Each hip of our walking robot has a 5 mm round cable that flexes as the leg swings 90° forward and back. Its movement must not reach the plug on the hip drive. Design the guide that holds it; 60 a year.

The guide sits on the front face of a 3 mm plate, above the drive. Heights count from the drive's axis. The drive's radius is 50 mm, and the plate's tab is 26 mm wide and ends at height 76. The plate has two 3.4 mm holes at height 62.5, 14 mm apart and centred on the tab, for 2.9 x 9.5 mm tapping screws from behind. The cable runs across the tab, parallel to its top edge, centred about height 70. In front of the plate there are 36 mm of free depth.

The cable is already plugged in when the guide goes on, so it cannot be threaded through a hole.

Since the cable cannot be threaded through, the channel is open toward the plate, which closes it once the screws are in. The channel is 5 mm wide and 4.6 mm deep, so the plate squeezes the 5 mm cable by 0.4 mm and stops it from creeping toward the plug.

The guide is a block 26 mm long, as wide as the tab, and holds the cable over all but its rounded ends. It is 18 mm high and 18 mm deep. It starts at height 58, 8 mm above the drive.

Two 2.3 mm pilot holes, 9 mm deep, take the 6.5 mm of screw that passes the plate. They lie beside the channel with 3.85 mm of material between.

I print it in PA12 powder: tapping screws hold in it without inserts, and 60 a year need no mould. The two long edges away from the plate are rounded to 3 mm.

The cable bends over the channel's end away from the plug at every swing, and would chafe through on a square edge. On the left and right hips that is not the same end, so the channel's edges are rounded to 2 mm at both. The channel still holds the cable over 22 mm.

The plate's edges are square too, and would chafe the cable just the same. I ask the plate's designer to round both side edges of the tab to 1 mm before the cable is fitted. This goes for both faces, because the same plate is turned over for the other hip.

The part in OpenSCAD (millimetres):

```openscad
// Cable guide. Its face z = 0 lies on the rear hip plate, which closes the channel.
//
// y runs up from the guide's lower edge, which is at height 58; x = 0 is the tab's middle, GUIDE_X to the side of the drive's axis.

$fn = 96;
eps = 0.01;

TAPPING_PILOT = 2.3;  // for a 2.9 screw
GUIDE = [26, 18, 18];
GUIDE_X = -11;
GUIDE_Z = 58;
GUIDE_SCREWS = [for (x = [-7, 7]) [GUIDE_X + x, GUIDE_Z + 4.5]];
LEG_CABLE = 5;
GUIDE_WAY_Z = 12;
GUIDE_WAY_DEPTH = 4.6;  // the guide squeezes the cable against the rear plate
GUIDE_MOUTH_R = 2;  // rounds the channel's edges at both ends, where the cable bends

module side() {
    r = 3;
    hull() {
        square([GUIDE[1], GUIDE[2] - r]);
        for (y = [r, GUIDE[1] - r])
            translate([y, GUIDE[2] - r]) circle(r);
    }
}

// half of the channel's lengthwise section, from its middle line to its wall
module way_profile() {
    end = GUIDE[0] / 2;
    wide = LEG_CABLE / 2 + GUIDE_MOUTH_R;
    step = 360 / $fn;
    polygon(concat(
        [[0, -end - eps], [wide, -end - eps]],
        [for (a = [270:-step:180 + step / 2])
            [wide, -end + GUIDE_MOUTH_R] + GUIDE_MOUTH_R * [cos(a), sin(a)]],
        [[LEG_CABLE / 2, -end + GUIDE_MOUTH_R], [LEG_CABLE / 2, end - GUIDE_MOUTH_R]],
        [for (a = [180 - step:-step:90 - step / 2])
            [wide, end - GUIDE_MOUTH_R] + GUIDE_MOUTH_R * [cos(a), sin(a)]],
        [[wide, end + eps], [0, end + eps]]
    ));
}

module way() {
    axis_z = GUIDE_WAY_DEPTH - LEG_CABLE / 2;
    translate([0, GUIDE_WAY_Z, axis_z])
        rotate([0, 90, 0])
            rotate_extrude() way_profile();
    translate([0, GUIDE_WAY_Z, -eps])
        rotate([0, 0, 90])
            linear_extrude(axis_z + eps) {
                way_profile();
                mirror([1, 0]) way_profile();
            }
}

difference() {
    rotate([90, 0, 90])
        linear_extrude(GUIDE[0], center = true) side();
    way();
    for (s = GUIDE_SCREWS)
        translate([s[0] - GUIDE_X, s[1] - GUIDE_Z, -eps])
            cylinder(h = 9 + eps, d = TAPPING_PILOT);
}
```
